This cover keeps rain off a satellite antenna, 60 mm across, on top of a delivery robot, and must let its radio signals through. It closes a round dish whose flat rim runs from 113 to 136.5 mm radius; taking that rim as datum, the dish's floor lies 16 mm lower, with four fixing holes at 90° on a 78 mm radius, and the antenna's top is level with the rim. Sun, hail and a hand resting on it are to be expected, and the trial fleet takes 20 covers a year.

Metal would blind the antenna, so the cover is plastic. For 20 a year I sinter it in PA12, which needs no mould and lets the fixings grow from the inside of the shell.

The wall is 2.5 mm throughout. The outside is 232 mm across at the rim, so its edge stands on the dish's flat seat. It rises 26 mm with a sloping side and a large rounded shoulder, which shed water and leave over 20 mm of air above the antenna.

Four 9 mm columns run from under the roof down to the dish's floor, 16 mm below the rim. They touch the floor as the rim touches its seat, so tightening the screws doesn't bow the cover, and they prop the top under a hand. Their 2.8 mm pilot holes take tapping screws from below, so nothing pierces the weather side.

The model, in CadQuery:

```python
"""Sensor dome."""

import math
import cadquery as cq

PILOT = 2.8
DISH_SAG = 19
DOME_D = 232
DOME_TOP_D = 182
DOME_H = 26
DOME_SCREW_R = 78


def cross(radius):
    return [(radius, 0), (0, radius), (-radius, 0), (0, -radius)]


def dome_body(inset):
    return (
        cq.Workplane("XZ")
        .polyline([
            (0, 0),
            (DOME_D / 2 - inset * math.sqrt(2), 0),
            (DOME_TOP_D / 2 - inset / 2, DOME_H - inset),
            (0, DOME_H - inset),
        ])
        .close()
        .revolve(360, (0, 0, 0), (0, 1, 0))
        .edges(">Z")
        .fillet(22 - inset)
    )


post_points = cq.Workplane("XY", origin=(0, 0, 3 - DISH_SAG)).pushPoints(cross(DOME_SCREW_R))
posts = post_points.circle(4.5).extrude(DOME_H + DISH_SAG - 4.5)
pilots = post_points.circle(PILOT / 2).extrude(13)

dome = dome_body(0).cut(dome_body(2.5)).union(posts).cut(pilots)

result = dome
```
